- Clamps the six arms of a hexacopter from above and is the floor of its equipment bay. 500 a year.
- Datum: hub centre, +y to the tail. Arms 27 mm wide lie every 60° from +x.
- M4 screws come from below, where no spanner reaches the nuts: on each arm at 116, 88 (6 mm to the tail side), 62 and 40 mm out, and at (0, ±40).
- M3 standoffs: (±70.5, ±38), (±27, -195), (±19, 198), and 107 mm out on the four diagonal arms, 7.5 mm either side of the axis.
- Boards on 30.5 mm squares of M3, centred at (0, 0) and (0, 132).
- Camera cheeks 2 mm thick at x = ±11, y = -174, each with a tab 15.6 mm long.
- Aerial grommet for a 6 mm hole at (0, 181); battery leads, two of 6.5 mm side by side, held at (±27, 102).
- Each arm pushes up with 268 N at 125 mm out. Outdoors, low price.

One plate does both jobs: a six-pointed star for the arms, drawn out to nose and tail as a floor about 406 mm long. Two plates would need a joint just where the arms push. I rout it from 4 mm phenolic laminate, which is cheap and needs no tooling at 500 a year. That sheet must not be flown; a plate for flight is cut to the same outline from carbon and epoxy.

The lobes end 125 mm out and are 28 mm wide there, so they cover the 27 mm arms to the point where the load comes in. The valleys between them are rounded at 20 mm, since that is where the star bends.

As no spanner reaches the nuts, the 26 M4 places are 6.4 mm holes for press nuts, whose knurls cut their own seat. M3 places are 3.4 mm clear. The cheek slots are 18 × 2.4 mm, so the tabs drop in easily. Two pairs of small holes let a cable tie hold the battery leads down.

CAD program (FreeCAD, mm):

```python
"""Upper hub plate. The star that clamps the arms, drawn out to nose and tail as the floor of the bay."""

import math
import FreeCAD as App
import Part
from FreeCAD import Vector

ROTORS = 6
ARM_STEP = 360 / ROTORS
HAND = (1, 1, -1, -1, -1, 1)  # the side of the aircraft that each arm is on
PLATE_T = 4
M3_CLEAR = 3.4
ROUTER_R = 1.2  # inside corners of the routed plates
ROOT_SCREWS = [(116, 0), (88, 6), (62, 0), (40, 0)]  # along, across; the arm is drilled for either side, so one fits all six places
ROOT_POST_R, ROOT_POST_GAP = 107, 15
LOBE_R, LOBE_W, VALLEY_R = 125, 28, 86
NUT_HOLE = 6.4
SPIDER_SCREW_Y = 40
NOSE_FLOOR = [(50, -155, 3), (37, -164, 3), (37, -198, 4), (27, -203, 5), (19, -188, 3)]
TAIL_FLOOR = [(40, 205, 5), (40, 161, 3), (50, 155, 3)]
STACK = 30.5  # controller stack, 30.5 x 30.5 M3
AERIAL_HOLE_Y, AERIAL_HOLE_D = 181, 6
LEAD_TIE_X, LEAD_TIE_Y = 27, 102  # where each pair of battery leads is tied down
SIDE_POST, NOSE_POST, TAIL_POST = (70.5, 38), (27, -195), (19, 198)
CAMERA_W = 20
CHEEK_Y = -174
CHEEK_SLOT = (18, 2.4)
VTX_Y = 132
BATTERY_WIRE = 6.5
TIE_T = 1


def turned(x, y, angle):
    c, s = math.cos(math.radians(angle)), math.sin(math.radians(angle))
    return x * c - y * s, x * s + y * c


def both_sides(points):
    """A half outline and its mirror image across x = 0."""
    return [*points, *[(-p[0], *p[1:]) for p in reversed(points) if p[0]]]


def quartered(x, y):
    return [(x, y), (-x, y), (-x, -y), (x, -y)]


def outline(points, radius=ROUTER_R):
    """A polygon with round corners; a point's third number is its own radius."""
    corners = [Vector(p[0], p[1], 0) for p in points]
    radii = [p[2] if len(p) > 2 else radius for p in points]
    arcs = []
    for i, (corner, r) in enumerate(zip(corners, radii)):
        back = (corners[i - 1] - corner).normalize()
        ahead = (corners[(i + 1) % len(corners)] - corner).normalize()
        half = back.getAngle(ahead) / 2
        reach = r / math.tan(half)
        middle = corner + (back + ahead).normalize() * (r / math.sin(half) - r)
        arcs.append((corner + back * reach, middle, corner + ahead * reach))
    edges = []
    for i, arc in enumerate(arcs):
        edges.append(Part.Arc(*arc).toShape())
        edges.append(Part.LineSegment(arc[2], arcs[(i + 1) % len(arcs)][0]).toShape())
    return Part.Face(Part.Wire(edges))


def slot(x, y, length, width):
    """A round-ended slot along y, as a cutter through the plate."""
    r, h = width / 2, (length - width) / 2
    z = -1
    a, b = Vector(x + r, y - h, z), Vector(x + r, y + h, z)
    c, d = Vector(x - r, y + h, z), Vector(x - r, y - h, z)
    wire = Part.Wire([
        Part.LineSegment(a, b).toShape(),
        Part.Arc(b, Vector(x, y + h + r, z), c).toShape(),
        Part.LineSegment(c, d).toShape(),
        Part.Arc(d, Vector(x, y - h - r, z), a).toShape(),
    ])
    return Part.Face(wire).extrude(Vector(0, 0, PLATE_T + 2))


def holes(points, diameter):
    return [Part.makeCylinder(diameter / 2, PLATE_T + 2, Vector(x, y, -1)) for x, y in points]


ROOT_HOLES = [turned(r, HAND[k] * across, k * ARM_STEP) for k in range(ROTORS) for r, across in ROOT_SCREWS]
SPIDER_HOLES = [(0, end * SPIDER_SCREW_Y) for end in (1, -1)]
NUT_HOLES = ROOT_HOLES + SPIDER_HOLES
ROOT_POSTS = [turned(ROOT_POST_R, side * ROOT_POST_GAP / 2, k * ARM_STEP) for k in (1, 2, 4, 5) for side in (1, -1)]
FLOOR_POSTS = [*quartered(*SIDE_POST), *both_sides([NOSE_POST]), *both_sides([TAIL_POST])]
STACK_HOLES = quartered(STACK / 2, STACK / 2)
VTX_HOLES = [(x, VTX_Y + y) for x, y in STACK_HOLES]
LEAD_TIE_HOLES = both_sides([(LEAD_TIE_X + way * (BATTERY_WIRE + TIE_T / 2), LEAD_TIE_Y) for way in (1, -1)])
CHEEK_SLOTS = both_sides([((CAMERA_W + CHEEK_SLOT[1]) / 2, CHEEK_Y)])  # the camera's screws draw the tabs against the inner walls
STAR = [(*turned(x, y, k * ARM_STEP), r) for k in range(ROTORS)
        for x, y, r in ((LOBE_R, -LOBE_W / 2, 4), (LOBE_R, LOBE_W / 2, 4), (*turned(VALLEY_R, 0, ARM_STEP / 2), 20))]

side = sorted([p for p in STAR if p[0] > NOSE_FLOOR[0][0] + 1], key=lambda p: -p[1])
front_lobe = STAR[-3][1]
floor = outline(both_sides([*TAIL_FLOOR, (TAIL_FLOOR[-1][0], -front_lobe, 3), *side, (NOSE_FLOOR[0][0], front_lobe, 3), *NOSE_FLOOR]))
plate = floor.extrude(Vector(0, 0, PLATE_T))
plate = plate.cut([
    *[slot(x, y, *CHEEK_SLOT) for x, y in CHEEK_SLOTS],
    *holes(NUT_HOLES, NUT_HOLE),
    *holes([*ROOT_POSTS, *FLOOR_POSTS, *STACK_HOLES, *VTX_HOLES, *LEAD_TIE_HOLES], M3_CLEAR),
    *holes([(0, AERIAL_HOLE_Y)], AERIAL_HOLE_D),
])

result = plate
Part.show(result)
```
